A control cabinet stands beside its machine's chassis, and this part helps to carry one of its corners. Below is a stainless box tube, 40 mm wide on top with corners rounded to 4 mm. Above it, 155 mm from the tube's top face, is the underside of the cabinet's 3 mm floor plate. The part stands on the tube's centreline, and the plate has a 6.6 mm hole on the same axis for an M6 x 12 screw from above. The corner brings at most 300 N straight down. The cabinet must come off again for repair, while the lower end never has to. Fat and washing water reach the place. We need 150 a year.

A straight compression member needs no more than a piece of round bar, sawn to 155 mm and tapped at one end. I take 304 so that it welds to the stainless tube and stands washing.

The 20 mm diameter comes from the weld. The tube's flat is 40 − 2 × 4 = 32 mm wide, which leaves 6 mm on each side for a fillet all round. Strength doesn't decide: 300 N on 314 mm² is 1 MPa.

The top has an M6 thread 14 mm deep, with the drill going 2 mm further. The 12 mm screw passes 3 mm of plate and holds with 9 mm of thread, one and a half diameters, without reaching the bottom.

The model, in CadQuery:

```python
"""Plinth post."""

import cadquery as cq

PITCH = {3: 0.5, 4: 0.7, 5: 0.8, 6: 1, 8: 1.25, 10: 1.5, 12: 1.75, 16: 1.5, 20: 1.5}
BEAM_TOP = 260
TUBE_H = 30
FRAME_LOW = 75
FRAME_TOP = FRAME_LOW + TUBE_H
BOSS_D = 20


def tapped(body, face, depth, d):
    """Blind threads, drilled two pitches deeper."""
    drill = round(d - PITCH[d] + 0.01, 1)
    return (
        body
        .faces(face).workplane(origin=(0, 0, 0)).hole(d, depth)
        .faces(face).workplane(origin=(0, 0, 0)).hole(drill, depth + 2 * PITCH[d])
    )


def make_plinth_post():
    post = cq.Workplane("XY").circle(BOSS_D / 2).extrude(BEAM_TOP - FRAME_TOP)
    return tapped(post, ">Z", 14, 6)


result = make_plinth_post()
```
